- Recessed grip by which one fingertip pulls a magnetic hatch off a robot's side.
- The hatch is 1 mm steel sheet with an opening 22 mm wide and 28 mm high, corner radius 3 mm. Datum: the sheet's outer face, at the opening's centre.
- Magnets hold the hatch with 16 N in all.
- Behind the sheet there are 33 mm to a tank wall.
- Outside, it may stand proud by 2 mm at most, so that clothes don't catch.
- The cabinet behind is damp, and the grip should close the opening.
- 400 a year.

A fingertip needs something to hook behind, so the grip is a closed cup with an undercut. The pocket is 19 × 25 mm inside, but its mouth is only 19 mm high and sits low. That leaves a lip 6 mm deep and 2.5 mm thick along the top.

With all 16 N at the lip's edge, the bending moment is 96 N mm. On a section of 19 × 2.5 mm that is about 5 MPa, little for nylon.

The undercut would need a moving core in a mould. At 400 a year, printing in PA12 powder makes it without any tool. The cup passes through the hatch's opening and reaches 12 mm behind the sheet's face, with a 1.5 mm floor that closes the hole. A rim of 26 × 32 mm, 1 mm thick, overlaps the sheet by 2 mm all round and gives a face to glue. It stays within the 2 mm allowed outside.

A cup of 22 × 28 mm outside, the same as the opening, has no play: a print 0.3 mm over size, or paint on the opening's edge, keeps it out. So the cup is 21.4 × 27.4 mm outside, which leaves a gap of 0.3 mm all round under the rim and side walls of 1.2 mm.

The part in FreeCAD (millimetres):

```python
"""Hatch pull."""

import FreeCAD as App
import Part
from FreeCAD import Vector

PULL_W, PULL_H = 26, 32
PULL_GAP = 0.3  # round the cup in the hatch's opening, for the print's tolerance and the paint


def oblong(width, height, radius, bottom, depth, middle=(0, 0)):
    corner = Vector(middle[0] - width / 2, middle[1] - height / 2, bottom)
    box = Part.makeBox(width, height, depth, corner)
    uprights = [e for e in box.Edges if e.BoundBox.ZLength > depth / 2]
    return box.makeFillet(radius, uprights)


flange = oblong(PULL_W, PULL_H, 5, 0, 1)
cup = oblong(PULL_W - 4 - 2 * PULL_GAP, PULL_H - 4 - 2 * PULL_GAP, 3 - PULL_GAP, -12, 12)
hollow = oblong(PULL_W - 7, PULL_H - 7, 2, -10.5, 9)
mouth = oblong(PULL_W - 7, PULL_H - 13, 2, -1.5, 2.5, (0, -3))  # leaves a lip for the fingertip

pull = flange.fuse(cup).cut(hollow.fuse(mouth)).removeSplitter()

result = pull
Part.show(result)
```
